A fan motor's shaft runs in two ball bearings inside a cast aluminium tube, 60 mm outside. The liner lies between tube and bearings and gives the bearings their seats. Its datum is the front bearing's front face, measured rearward.
- Bearings: 20 x 47 x 14 mm, at 0 to 14 mm and 91 to 105 mm, fitted from opposite ends. A shoulder against an outer ring may have a bore of at most 41.4 mm.
- The front bearing must slide. A wave spring, 46.6 mm outside and 2.5 mm long when fitted, pushes it from behind.
- The rear bearing locates the shaft both ways, under 90 N of thrust toward the front.
- A rubber cap for a 47 mm bore closes the rear, from 111 to 117 mm.
- The tube runs from -2 to 117 mm and warms by up to 60 K. The seats must keep their fit, as the bearings are to last 40,000 hours.
- 4,000 a year.

Warmth is the reason for this part. In bare aluminium a 47 mm seat would open by 47 × 60 × 9×10⁻⁶ = 0.025 mm more than the bearing grows, and the rear bearing's grip is only 0.02 mm. Steel grows with the bearing, so I turn the liner from S355 tube and have the aluminium cast round it.

It is 52 mm outside, which leaves 2.5 mm of wall at the seats and 4 mm of aluminium round them. Two grooves, 4 mm wide and 1 mm deep, fill with aluminium and lock the liner endwise.

The front seat is 47.02 mm, so that bearing slides on its spring. The rear seat is 46.98 mm and grips. Between them the bore narrows to 41 mm. Its rear shoulder takes the 90 N, and a circlip groove behind the bearing stops it the other way.

Both seats are ground in one holding after casting, which keeps them in line. Each mouth widens by 0.5 mm in radius to lead the bearing in.

The model, in CadQuery:

```python
"""Bearing liner. z runs rearward; the brief's datum, the front bearing's front face, is at z = 256."""

import cadquery as cq

FACE_Z = 373  # the motor's mounting face
FRONT_GRIP = -0.02
REAR_GRIP = 0.02
BEARING_D, BEARING_W, FRONT_BEARING, REAR_BEARING = 47, 14, 256, 347  # ISO 15 size 6204
LINER_D = 52
LINER_BORE = 41
LINER_END = FACE_Z - 0.5
ANCHORS, ANCHOR_D, ANCHOR_W = (290, 332), 50, 4  # grooves that the casting fills
LEAD_IN, LEAD_IN_L = 0.5, 1.5  # at each seat's mouth
GROOVE_Z = REAR_BEARING + BEARING_W
BORE_GROOVE_D, BORE_GROOVE_W = 49.5, 1.85  # DIN 472 for a bore of 47
SPRING_ROOM = 2.5
SPRING_SEAT = FRONT_BEARING + BEARING_W + SPRING_ROOM
TUBE_D = 60
TUBE_Z = 254


front, rear = (BEARING_D - FRONT_GRIP) / 2, (BEARING_D - REAR_GRIP) / 2  # the front bearing floats on its spring
part = (
    cq.Workplane("XZ")
    .polyline([(LINER_D / 2, TUBE_Z), (front + LEAD_IN, TUBE_Z), (front, TUBE_Z + LEAD_IN_L), (front, SPRING_SEAT),
               (LINER_BORE / 2, SPRING_SEAT), (LINER_BORE / 2, REAR_BEARING), (rear, REAR_BEARING), (rear, LINER_END - LEAD_IN_L),
               (rear + LEAD_IN, LINER_END), (LINER_D / 2, LINER_END)])
    .close()
    .revolve(360, (0, 0), (0, 1))
)
part = part.cut(cq.Workplane("XY", origin=(0, 0, GROOVE_Z)).circle(BORE_GROOVE_D / 2).extrude(BORE_GROOVE_W))
for z in ANCHORS:
    part = part.cut(
        cq.Workplane("XY", origin=(0, 0, z)).circle(TUBE_D / 2).circle(ANCHOR_D / 2).extrude(ANCHOR_W)
    )

result = part
```
